- This link joins a robot's elbow to its wrist. Datum: its root face, on the roll axis; lengths in mm.
- Root: spigot 80 × 6, ten M8 screws on a 122 circle, one 8 mm pin at 61 radius.
- The elbow's fixed nose ends 1 behind the root face. A gauge notch in its rim, 5 wide and open outward from 83 above the axis, marks the roll's zero; the root face needs one opposite.
- Wrist face at 747. Screws (across, up): four M10 at (±15, ±68), four M8 at (±64, 36) and (±56, 52); 8 mm pins at (±52, −46).
- A drive tube, 28 across, turns inside. Its front bearing, 55 × 13, and a 7 mm wide seal sit in the wrist end.
- Two flat seats on top for add-on equipment, at 244 and 519, each 44 long.
- Load: 40 kg acting 529 beyond the wrist face; 430 N m twist at peak.
- The link itself may bend by no more than 0.5 mm at the load.
- Welding cell, with spatter. 500 a year.

Bending decides the material. The link is a tube 114 mm across near the root and 104 mm at the wrist, with a core of 98 to 90 mm. Its section has I = 3.1 million mm⁴ halfway, and 2.6 million when the link is rolled on its side. Under 392 N at the load's place, the tube then bends by about 0.45 mm in ductile iron. The same tube in aluminium would bend by more than 1 mm and miss the limit.

Iron costs weight, so the walls are only 7 to 8 mm. Long flats on both sides, 94 mm apart, and a core with flat sides keep that thickness there too.

The link is sand-cast lying round one long core, which also leaves the way for the drive tube. Both ends swell into flanges for their screws. Machining is limited to the two ends and the top.

The two equipment seats thin the wall to 4.3 mm at worst. Stress there is only a few MPa, but clamps should spread their load.

The model, in build123d:

```python
"""Forearm. x runs along the roll axis, with the root face at x = 331 and the wrist face at x = 1078; y is across and z up."""

import math
from functools import cache
from typing import NamedTuple
from build123d import *

FOREARM_LENGTH = 1270
STOCK = 3  # left on cast faces that are machined
LEAD_IN = 0.6
NOTCH = 5
DOWEL_IN = 10
DRILL_POINT = math.tan(math.radians(20))
PITCH = {3: 0.5, 4: 0.7, 5: 0.8, 6: 1, 8: 1.25, 10: 1.5, 12: 1.75, 16: 2, 20: 2.5}
ACROSS = {"X": Plane.YZ, "Y": Plane.XZ, "Z": Plane.XY}
WAY = {"X": Vector(1, 0, 0), "Y": Vector(0, 1, 0), "Z": Vector(0, 0, 1)}
CENTRE = (0, 0)


def point(axis, level, at=CENTRE):
    u, v = at
    return Vector({"X": (level, u, v), "Y": (u, level, v), "Z": (u, v, level)}[axis])


def plane(axis, level, at=CENTRE):
    return Plane(point(axis, level, at), ACROSS[axis].x_dir, ACROSS[axis].z_dir)


def polar(radius, angle, about=CENTRE):
    return (about[0] + radius * math.cos(math.radians(angle)), about[1] + radius * math.sin(math.radians(angle)))


def bolt_circle(d, count, first=0, about=CENTRE):
    return [polar(d / 2, first + 360 * k / count, about) for k in range(count)]


def oblong(u0, u1, v0, v1, radius=0):
    return [(u0, v0, radius), (u1, v0, radius), (u1, v1, radius), (u0, v1, radius)]


def four(u, v, about=CENTRE):
    return [(about[0] + a * u, about[1] + b * v) for a, b in ((1, 1), (-1, 1), (-1, -1), (1, -1))]


def belt(circles, inset=0):
    """The face inside tangents laid anticlockwise round circles (u, v, radius); a negative radius is a hollow corner."""
    circles = [((u, v), r - inset) for u, v, r in circles]
    pairs = list(zip(circles, circles[1:] + circles[:1]))
    normals = [math.degrees(math.atan2(b[1] - a[1], b[0] - a[0]) - math.acos((r - s) / math.dist(a, b))) for (a, r), (b, s) in pairs]
    edges = []
    for k, ((a, r), (b, s)) in enumerate(pairs):
        if r:
            sweep = (normals[k] - normals[k - 1]) % math.copysign(360, r)
            edges.append(Edge.make_three_point_arc(*(polar(r, normals[k - 1] + sweep * t, a) for t in (0, 0.5, 1))))
        ends = polar(r, normals[k], a), polar(s, normals[k], b)
        if math.dist(*ends) > 1e-6:
            edges.append(Edge.make_line(*ends))
    return Face(Wire(edges))


def outline(corners, inset=0):
    """A polygon with rounded corners, a slot (length, width, angle) or a circle of that diameter, drawn in by inset."""
    if isinstance(corners, tuple):
        length, width, angle = corners
        return belt([(*polar(side * (length - width) / 2, angle), width / 2) for side in (1, -1)], inset)
    if not isinstance(corners, list):
        return Face(Wire.make_circle(corners / 2 - inset))
    if sum(a[0] * b[1] - a[1] * b[0] for a, b in zip(corners, corners[1:] + corners[:1])) < 0:
        corners = corners[::-1]
    circles = []
    for before, here, after in zip(corners[-1:] + corners, corners, corners[1:] + corners[:1]):
        way_in, way_out = (math.atan2(b[1] - a[1], b[0] - a[0]) for a, b in ((before, here), (here, after)))
        turn = (way_out - way_in + math.pi) % math.tau - math.pi
        side = math.copysign(1, turn)
        radius = side * max(here[2] - side * inset, 1) if here[2:] and here[2] else 0
        circles.append((*polar((radius + inset) / math.cos(turn / 2), math.degrees(way_in + turn / 2) + 90, here), radius))
    return belt(circles)


def extruded(axis, corners, start, end, at=CENTRE, inset=0):
    return Solid.extrude(plane(axis, start, at) * outline(corners, inset), WAY[axis] * (end - start))


def revolved(axis, profile, at=CENTRE):
    """profile: corners (radius, level)."""
    origin, out = point(axis, 0, at), ACROSS[axis].x_dir
    return Solid.revolve(Plane(origin, out, out.cross(WAY[axis])) * outline(profile), 360, Axis(origin, WAY[axis]))


def lofted(axis, rows, at=CENTRE, shape=outline):
    """rows: (level, corners) or (level, corners, inset)."""
    return Solid.make_loft([(plane(axis, level, at) * shape(*section)).outer_wire() for level, *section in rows], ruled=True)


class Cut(NamedTuple):
    """A machined feature, open at top: face, pocket, seat (a bore that fits), spot, drill, tap, ream, or back (a face behind a wall)."""
    kind: str
    name: str
    axis: str
    top: float
    floor: float
    size: object  # a diameter or an outline
    at: list = (CENTRE,)
    island: object = 0
    pitch: float = 0


def tap_drill(cut):
    """Diameter and depth of the hole under a thread or a reamed hole."""
    pitch = cut.pitch or PITCH.get(cut.size)
    depth = abs(cut.top - cut.floor)
    return (cut.size - (0.2 if cut.size <= 13 else 0.25), depth + 2) if cut.kind == "ream" else (round(cut.size - pitch + 0.01, 1), depth + 3 * pitch)


def removed(cut):
    """The solids that a feature takes away."""
    if cut.kind in ("face", "pocket", "spot", "back"):
        shape = outline(cut.size).make_holes([outline(cut.island).outer_wire()]) if cut.island else outline(cut.size)
        return [Solid.extrude(plane(cut.axis, cut.top, at) * shape, WAY[cut.axis] * (cut.floor - cut.top)) for at in cut.at]
    r, depth, down = cut.size / 2, abs(cut.top - cut.floor), math.copysign(1, cut.floor - cut.top)
    wall = [(r + LEAD_IN, 0), (r, LEAD_IN), (r, depth)] if cut.kind in ("seat", "ream") else [(r, 0), (r, depth)]
    if cut.kind in ("tap", "ream"):
        d, deep = tap_drill(cut)
        wall += [(d / 2, depth), (d / 2, deep)]
    tip = wall[-1][1] + (0 if cut.kind == "seat" else wall[-1][0] * DRILL_POINT)
    return [revolved(cut.axis, [(q, cut.top + down * z) for q, z in [(0, 0), *wall, (0, tip)]], at) for at in cut.at]


def machine(cuts):
    add([solid for cut in cuts for solid in removed(cut)], mode=Mode.SUBTRACT)


def dowel_hole(axis, face, depth, at, d=8):
    return Cut("ream", "dowel", axis, face, face + depth, d, [at])


def sync_notch(axis, top, floor, length, angle, at):
    """Two of these face each other across each joint; at its zero, one gauge blade enters both."""
    return Cut("pocket", "sync notch", axis, top, floor, (length, NOTCH, angle), [at])


FOREARM_ROOT, WRIST_BACK = 331, -192
FOREARM_END = FOREARM_LENGTH + WRIST_BACK
FOREARM_TUBE = [(0, FOREARM_ROOT - STOCK), (86, FOREARM_ROOT - STOCK), (80, 364, 16), (57, 386, 20), (52, 1030), (0, 1030)]
WRIST_FLANGE = [(75, 0), (73, 50, 12), (42, 80, 12), (-42, 80, 12), (-73, 50, 12), (-75, 0), (-73, -50, 12), (-42, -80, 12), (42, -80, 12), (73, -50, 12)]
WRIST_HOLES = four(15, 68)
WRIST_DOWELS = [(52, -46), (-52, -46)]
WRIST_SIDE_HOLES = [(side * y, z) for side in (1, -1) for y, z in ((64, 36), (56, 52))]
SPINDLE_HOLES, SPINDLE_DOWEL, TUBE_SEAL_SEAT = bolt_circle(122, 10, 18), (61, 0), FOREARM_END - 20.6
FOREARM_FLATS = [(575, 52.5), (850, 50.5)]  # place and face of the two flats on top, for equipment
FOREARM_CUTS = [
    Cut("face", "root face", "X", FOREARM_ROOT - 2 * STOCK - 1, FOREARM_ROOT, 190),
    Cut("seat", "spindle pilot", "X", FOREARM_ROOT, FOREARM_ROOT + 8, 80),
    Cut("tap", "spindle screws", "X", FOREARM_ROOT, FOREARM_ROOT + 18, 8, SPINDLE_HOLES),
    dowel_hole("X", FOREARM_ROOT, DOWEL_IN, SPINDLE_DOWEL),
    sync_notch("X", FOREARM_ROOT, FOREARM_ROOT + 4, 10, 90, (0, 87)),
    Cut("face", "wrist face", "X", FOREARM_END + 2 * STOCK + 1, FOREARM_END, 200),
    Cut("seat", "drive tube bearing and seal", "X", FOREARM_END, TUBE_SEAL_SEAT, 55),
    Cut("tap", "wrist screws", "X", FOREARM_END, FOREARM_END - 23, 10, WRIST_HOLES),
    Cut("tap", "wrist side screws", "X", FOREARM_END, FOREARM_END - 14, 8, WRIST_SIDE_HOLES),
    Cut("ream", "wrist dowels", "X", FOREARM_END, FOREARM_END - DOWEL_IN, 8, WRIST_DOWELS),
    *(Cut("pocket", "equipment flat", "Z", face + 4, face, oblong(-22, 22, -34, 34, 11), [(x, 0)]) for x, face in FOREARM_FLATS),
]


@cache
def forearm_skin():
    neck = [(y * 0.62, z * 0.58, *(2 * r for r in rest)) for y, z, *rest in WRIST_FLANGE]
    with BuildPart() as skin:
        add(revolved("X", FOREARM_TUBE))
        add([lofted("Y", [(side * 47, oblong(426, 985, -25, 25, 24)), (side * 59, oblong(426, 985, -25, 25, 24), -12)]) for side in (1, -1)], mode=Mode.SUBTRACT)  # a long flat on each side
        add(lofted("X", [(995, neck), (1042, WRIST_FLANGE), (FOREARM_END + STOCK, WRIST_FLANGE)]))
    return skin.part


@cache
def forearm_room():
    with BuildPart() as room:
        add(revolved("X", [(0, 320), (37, 320), (37, 350), (49, 362, 8), (45, 1032, 8), (24, 1050), (24, 1090), (0, 1090)]))
        add(extruded("X", oblong(-40, 40, -60, 60), 300, 1100), mode=Mode.INTERSECT)
    return room.part


skin = forearm_skin()
room = forearm_room()
cuts = FOREARM_CUTS

with BuildPart() as piece:
    add(skin)
    add(room, mode=Mode.SUBTRACT)
    machine(cuts)

result = piece.part
```
